Please design the platform for a drone's satellite antenna. It closes the top of an upright aluminium mast, 16 mm outside and 13 mm bore, cut square; the cut end is the datum.

The antenna has a flat round base of 40 mm and weighs 150 g. It is stuck down on the mast's axis and must sit level. Its base should lie no more than 5 mm above the datum. Reckon with three times its weight in a pull-up, and with vibration from six rotors. The bore is free for at least 30 mm down, as the antenna's lead runs outside the mast.

It works outdoors in rain, sun and pesticide drift. We build 2,000 drones a year with one antenna each.

A 40 mm base needs a slightly larger flat, so the pad is 44 mm across. Flat and spigot must be square to each other for the antenna to sit level. Turning gives that, and at 2,000 a year it needs no mould. I take 6061-T6 bar and anodise it against the spray.

The disc is 2.5 mm thick, which puts the antenna's base well within the 5 mm allowed. Under it a spigot of 12.8 mm goes 14 mm into the mast. The 0.1 mm gap all round is for adhesive, over about 560 mm² of bond; against 4.4 N from the antenna that is ample, and its length keeps the pad from rocking.

The disc's shoulder seats on the mast's cut end, so the glue sets neither height nor angle. Edges are broken 0.5 mm, and the spigot's end has the same lead-in. The whole piece weighs about 15 g.

The part in build123d (millimetres):

```python
"""Mast pad."""

from functools import cache
from build123d import *

MAST_D = 16
MAST_WALL = 1.5
PAD_D = 44
PAD_T = 2.5


def outline(points, radius=0, plane=Plane.XY):
    with BuildSketch(plane) as sketch:
        area = sum(a[0] * b[1] - a[1] * b[0] for a, b in zip(points, [*points[1:], points[0]]))
        Polygon(*(points if area > 0 else points[::-1]), align=None)
        if radius:
            fillet(sketch.vertices(), radius)
    return sketch.sketch


def spun(profile, axis=Axis.Z):
    """A turned shape from (radius, height) corners."""
    with BuildPart() as shape:
        revolve(outline(profile, plane=Plane.XZ) if axis == Axis.Z else outline([(x, r) for r, x in profile], plane=Plane.XZ), axis)
    return shape.part


MAST_BORE = MAST_D - 2 * MAST_WALL
SPIGOT = 14  # its length, bonded into the mast


@cache
def make_mast_pad():
    r = MAST_BORE / 2 - 0.1
    return spun([(0, PAD_T), (PAD_D / 2 - 0.5, PAD_T), (PAD_D / 2, PAD_T - 0.5), (PAD_D / 2, 0.5), (PAD_D / 2 - 0.5, 0), (r, 0), (r, 0.5 - SPIGOT), (r - 0.5, -SPIGOT), (0, -SPIGOT)])


result = make_mast_pad()
```
